- One of four legs under a 66 kg spray drone. It runs from a frame socket to a skid.
- Datum: top centre. x is the direction of splay, z is up.
- Socket: vertical bore 20.02 mm, 48 mm deep. An M4 bolt crosses 38 mm down, turned 41.4° anticlockwise from x, seen from above.
- The line turns outward 97 mm down, to 33.9° from vertical.
- Cross brace joint: its M3 screw crosses the leg 253 mm down, at x = 104.6, along (-0.77, 0.38, -0.51).
- Foot joint: takes the leg's end at x = 234, 446 mm down. Its M4 bolt crosses 13 mm before the end, along (0.43, 0.86, 0.29).
- Both joints clamp a 20 mm round and keep the leg from spreading.
- 162 N standing, 487 N in a hard landing.
- Stubble, water, farm chemicals.
- 2,000 a year.

The socket and both joints clamp a 20 mm round, so one bent tube does the job without a weld. I take 6061 with a 1.5 mm wall.

Standing on level ground, with no help from brace or skid, the knee would see at most 162 N × 0.208 m = 34 N·m, as the skid runs back under the drone and the foot touches the ground no farther out than that. On a section modulus of 375 mm³ that is 90 MPa. A hard landing would triple it to about 270 MPa, past the 240 MPa at which 6061-T6 may yield, so there the leg relies on the brace and skid to hold it.

The knee has a 60 mm radius, three times the diameter. The tube is bent soft and aged afterwards, because hard 6061-T6 may crack in the bend. The bend starts 79 mm from the top, so the 48 mm in the socket stay straight.

The three cross holes point in different directions, so they are drilled after bending, in a jig that holds the knee. They are 4.5 mm for M4 and 3.4 mm for M3. The tube is then anodised.

The part in CadQuery (millimetres):

```python
"""Leg A."""

from math import acos, atan, atan2, cos, degrees, hypot, radians, sin, tan
import cadquery as cq

CLEAR = {3: 3.4, 4: 4.5, 5: 5.5, 6: 6.6}
ARM_Z = 565
SIDE_SWEEP = 22
FRAME_H, PLATE_T = 60, 3
FLOOR_Z = ARM_Z - FRAME_H / 2
UNDER_Z = FLOOR_Z - PLATE_T
LEG_D, LEG_WALL, KNEE_Z, KNEE_R, LEG_SPLAY = 20, 1.5, 435, 60, (0.3, 0.6)
SOCKET_BOLT = 38
FOOT_D = 29
FOOT_R = 50
FOOT_LEG = 24
FOOT_BOLT = 11
BRACE_Z = 279

SPLAY = hypot(*LEG_SPLAY)
SLANT = hypot(SPLAY, 1)
LEG_BEND = atan(SPLAY)
FOOT_ANGLE = degrees(acos(LEG_SPLAY[1] / SLANT))
FOOT_TANGENT = FOOT_R / tan(radians(FOOT_ANGLE / 2))
SHIN = (KNEE_Z - FOOT_D / 2) * SLANT - FOOT_TANGENT

knee = (0, KNEE_Z - UNDER_Z)


def down_shin(length):
    """x and z of the point this far below the knee, along the shin."""
    return length * sin(LEG_BEND), knee[1] - length * cos(LEG_BEND)


def across(x, z, along, d):
    """A drill right through the leg, centred on its axis."""
    plane = cq.Plane(origin=(x, 0, z), normal=along)
    return cq.Workplane(plane).circle(d / 2).extrude(LEG_D / 2 + 1, both=True)


# The tube, bent at the knee
knee_tangent = KNEE_R * tan(LEG_BEND / 2)
path = (
    cq.Workplane("XZ")
    .moveTo(0, 0)
    .lineTo(0, knee[1] + knee_tangent)
    .tangentArcPoint(down_shin(knee_tangent), relative=False)
    .lineTo(*down_shin(SHIN))
)
tube = (
    cq.Workplane("XY")
    .circle(LEG_D / 2)
    .circle(LEG_D / 2 - LEG_WALL)
    .sweep(path)
)

# For the socket's bolt, the tee's screw and the foot's bolt
socket_angle = atan2(LEG_SPLAY[1], LEG_SPLAY[0]) - radians(SIDE_SWEEP)
socket_along = (cos(socket_angle), sin(socket_angle), 0)
tee_along = (-LEG_SPLAY[1] / SPLAY, LEG_SPLAY[0] / SPLAY, -LEG_SPLAY[1])
foot_along = (LEG_SPLAY[0] / SPLAY, LEG_SPLAY[1] / SPLAY, LEG_SPLAY[0])

result = (
    tube
    .cut(across(0, -SOCKET_BOLT, socket_along, CLEAR[4]))
    .cut(across(*down_shin((KNEE_Z - BRACE_Z) * SLANT), tee_along, CLEAR[3]))
    .cut(across(*down_shin(SHIN - FOOT_LEG + FOOT_BOLT), foot_along, CLEAR[4]))
)
```
